Three vacuum chambers hang side by side under a robot's crossbar and lift cartons; this is one of them. Datum: the middle of its place on the crossbar, x along the bar, y along the block.

- Crossbar: M6 screws at x ±40, y ±35, reaching 10 mm below it.
- Below: 21 bellows cups of 37 mm, with G1/8 nipples 6 mm long.
- Vacuum elbow on top: G1/4, 8 mm long, at x 0, y −118.
- End covers: 26 mm thick at the −y end, 12 mm at the other, each on a gasket pressed to 1.7 mm. Their M4 screws sit at x ±54.5, 14 mm above and below mid-height.
- Load: 840 N at worst, at −0.6 bar.
- Room: 193 mm pitch; 400 mm long with covers.
- Tools up to €8,000; 450 a year.

A chamber of constant section suits an extrusion. At 450 a year the blocks use 140 m of profile, about a tonne, which justifies a simple die. Milling each chamber from solid would cost far more time. The alloy is 6063-T6.

The profile is 120 × 45 mm, cut to 310 mm. Each wall is as thick as its threads need. The floor is 6 mm, the length of a cup's nipple; the top is 9 mm, for the G1/4 elbow. Beyond 32 mm from the middle the top grows to 17 mm, so that the M6 holes end blind and cannot leak. The 10 mm sides hold the end covers' M4 threads.

The cups stand in three rows of seven at 39 × 44 mm, 2 mm apart at the closest. The block sits 7 mm toward the thinner cover, which centres the whole under the crossbar. A 7 × 3 mm groove runs along each side.

The model, in CadQuery:

```python
"""Suction block. The origin is the block's own middle, 7 mm toward +y and 22.5 mm below the brief's datum."""

import math
import cadquery as cq

G18, G14 = 9.73, 13.16  # ISO 228 pipe threads G1/8 and G1/4
PITCH = {4: 0.7, 6: 1}
CORE = {4: 3.3, 6: 5}
DRILL_POINT = 140
BAR_SCREWS = [(x, y) for x in (-40, 40) for y in (-35, 35)]
BLOCK_W = 120
BLOCK_H = 45
BLOCK_L = 310
NOSE_T = 26
TAIL_T = 12
BLOCK_SIDE, BLOCK_TOP, BLOCK_FLOOR, BLOCK_PORT_Y = 10, 9, 6, -125
BLOCK_LAND = (32, 17)  # from here outward the top is so thick that its screw holes stay out of the vacuum
BLOCK_GROOVE, END_SCREWS = (7, 3), [(x, z) for x in (-54.5, 54.5) for z in (-14, 14)]
CUPS = [(39 * i, 44 * k) for i in (-1, 0, 1) for k in range(-3, 4)]


def tapped_holes(plane, spots, d, depth):
    """Blind tapped holes, going down from the plane."""
    r, core = d / 2, CORE[d] / 2
    floor = depth + 1.6 * PITCH[d]
    tip = floor + core / math.tan(math.radians(DRILL_POINT / 2))
    hole = (
        cq.Workplane("XZ")
        .polyline([(0, 0), (r, 0), (r, -depth), (core, -depth), (core, -floor), (0, -tip)])
        .close()
        .revolve(360, (0, 0), (0, 1))
        .val()
    )
    return cq.Workplane(plane).pushPoints(spots).eachpoint(lambda loc: hole.moved(loc), True)


def block_section():
    """Outline and chamber of the extrusion, as (x, z) about its middle."""
    x, z, (wide, deep) = BLOCK_W / 2, BLOCK_H / 2, BLOCK_GROOVE
    side = [(x - 1, -z), (x, 1 - z), (x, -wide / 2), (x - deep, -wide / 2), (x - deep, wide / 2), (x, wide / 2), (x, z - 1), (x - 1, z)]
    room = [(x - BLOCK_SIDE, BLOCK_FLOOR - z), (x - BLOCK_SIDE, z - BLOCK_LAND[1]), (BLOCK_LAND[0], z - BLOCK_LAND[1]), (BLOCK_LAND[0], z - BLOCK_TOP)]
    return side + [(-u, -v) for u, v in side], room + [(-u, v) for u, v in room[::-1]]


outline, chamber = block_section()
block = (
    cq.Workplane("XZ")
    .polyline(outline).close()
    .polyline(chamber).close()
    .extrude(BLOCK_L / 2, both=True)
)

# cup threads G1/8
block = block.cut(
    cq.Workplane("XY", origin=(0, 0, -BLOCK_H / 2)).pushPoints(CUPS).circle(G18 / 2).extrude(BLOCK_FLOOR)
)

# crossbar threads
top = cq.Plane((0, 0, BLOCK_H / 2), (1, 0, 0), (0, 0, 1))
bar_spots = [(x, y - (NOSE_T - TAIL_T) / 2) for x, y in BAR_SCREWS]
block = block.cut(tapped_holes(top, bar_spots, 6, 12))

# vacuum port G1/4
block = block.cut(
    cq.Workplane(top).center(0, BLOCK_PORT_Y).circle(G14 / 2).extrude(-BLOCK_TOP)
)

# end threads
for k in (-1, 1):
    end = cq.Plane((0, k * BLOCK_L / 2, 0), (1, 0, 0), (0, k, 0))
    block = block.cut(tapped_holes(end, END_SCREWS, 4, 13))

result = block
```
